- Carries one side of a 28 kg spraying drone on the ground.
- Datum: machine centre at floor level; x outward, y along the side, z up.
- Top: two vertical seats, 18.2 mm bore and 20 deep, with mouths at (160, ±160, 494).
- Bars of 16 mm are welded to it at (163, ±171, 328), (181, ±228, 220) and (185, ±238, 200).
- A 3 mm lug is welded round each leg at z 489.5 to 492.5; two M4 screws through it, from below, hold the leg in its seat.
- A tank with upright corner faces on x + |y| = 305 lifts out past it, between z 347 and 486.
- In transport a motor of 92 mm diameter hangs at each corner: centre 78 above the floor, axis level on the 45 degree diagonal, 275 to 394 from the machine's centre.
- Ground contact at least 200 out and 220 fore and aft, on rubber 4 mm thick.
- Level touchdown at 1 m/s; mud and farm chemicals.
- 400 a year.

The seats fix an 18 mm tube, and the bar positions fix the line of each leg. I bend both legs and the skid from one length, so there is no joint at the feet, where bending is worst.

Each leg carries 69 N per g. The ground contact lies 54 mm inside the outermost point of the foot bend, so the moment there is 3.7 N m. With a 1.5 mm wall (296 mm³) that is 13 MPa per g. Aged 6061 yields near 240 MPa, at about 19 g. Whether the gear gives enough at 1 m/s needs a drop test.

The tube is bent in the T4 temper, which is still soft enough, and aged to T6 after welding. Annealed tube would not harden by ageing alone. Knees and feet have a 54 mm radius, three diameters. The skid arches by about 20 mm, so the machine stands on four feet and not on the middle of the skids. It also passes below the hanging motors. A 3 mm hole where one bar joins at z 220 vents that bar during welding.

The model, in build123d:

```python
"""Leg frame. Two legs and the arched skid between them, bent from one tube."""

import math
from build123d import *

ARM_Z = 529
ROOT_BOTTOM = -35
FLOOR_Z = ARM_Z + ROOT_BOTTOM
LEG_D, LEG_WALL, LEG_BEND, LEG_AT, LEG_IN = 18, 1.5, 54, 160, 20
KNEE_Z, SPLAY, RAKE, ARCH, ARCH_BEND = 348, 9.5, 27.5, 6, 900
RUBBER_T = 4
VENT = 3
YOKE_TOP = 220
YOKE_Z = 102
YOKE_FLAT = 70


def sin(degrees):
    return math.sin(math.radians(degrees))


def cos(degrees):
    return math.cos(math.radians(degrees))


def tan(degrees):
    return math.tan(math.radians(degrees))


def rod(diameter, low, high, at=Plane.XY):
    """A round body on that plane's z, from low to high."""
    return Solid.make_cylinder(diameter / 2, high - low, at.offset(low))


def into(origin, way):
    return Plane(origin, z_dir=way)


def cut(*rooms):
    add(list(rooms), mode=Mode.SUBTRACT)


LEG_TOP = FLOOR_Z + LEG_IN
LEG_DOWN = Vector(sin(SPLAY), 0, -cos(SPLAY))
LEG_WAY = LEG_DOWN * cos(RAKE) + Vector(0, sin(RAKE), 0)
FOOT_TURN = 90 + RAKE + ARCH


def on_leg(z):
    """The axis of the leg at +y, at that height."""
    return Vector(LEG_AT, LEG_AT, KNEE_Z) + LEG_WAY * ((z - KNEE_Z) / LEG_WAY.Z)


FOOT_CORNER = on_leg(RUBBER_T + LEG_D / 2 + cos(SPLAY) * LEG_BEND * (1 - cos(ARCH) - tan(FOOT_TURN / 2) * sin(ARCH)))
SKID_PEAK = Vector(FOOT_CORNER.X, 0, FOOT_CORNER.Z) - LEG_DOWN * FOOT_CORNER.Y * tan(ARCH)


def leg_corners():
    half = [Vector(LEG_AT, LEG_AT, LEG_TOP), Vector(LEG_AT, LEG_AT, KNEE_Z), FOOT_CORNER]
    return [Vector(p.X, -p.Y, p.Z) for p in half] + [SKID_PEAK] + half[::-1]


LEG_RADII = (LEG_BEND, LEG_BEND, ARCH_BEND, LEG_BEND, LEG_BEND)
YOKE_AT = Vector(on_leg(YOKE_Z).X, 0, YOKE_Z)
YOKE_VENT = into(on_leg(YOKE_TOP), YOKE_AT + Vector(0, YOKE_FLAT, 0) - on_leg(YOKE_TOP))  # the bar that joins at z 220, here called the yoke, breathes into the leg while it is welded


def bent_tube(corners, radii, diameter, wall):
    start, edges = corners[0], []
    for before, corner, after, radius in zip(corners, corners[1:], corners[2:], radii):
        a, b = (corner - before).normalized(), (after - corner).normalized()
        reach = radius * tan(a.get_angle(b) / 2)
        edges += [Edge.make_line(start, corner - a * reach), Edge.make_tangent_arc(corner - a * reach, a, corner + b * reach)]
        start = corner + b * reach
    path = Wire([*edges, Edge.make_line(start, corners[-1])])
    with BuildPart(mode=Mode.PRIVATE) as tube:
        with BuildSketch(into(corners[0], corners[1] - corners[0])):
            Circle(diameter / 2)
            Circle(diameter / 2 - wall, mode=Mode.SUBTRACT)
        sweep(path=path)
    return tube.part


with BuildPart() as frame:
    add(bent_tube(leg_corners(), LEG_RADII, LEG_D, LEG_WALL))
    cut(rod(VENT, 0, LEG_D, YOKE_VENT))

result = frame.part
```
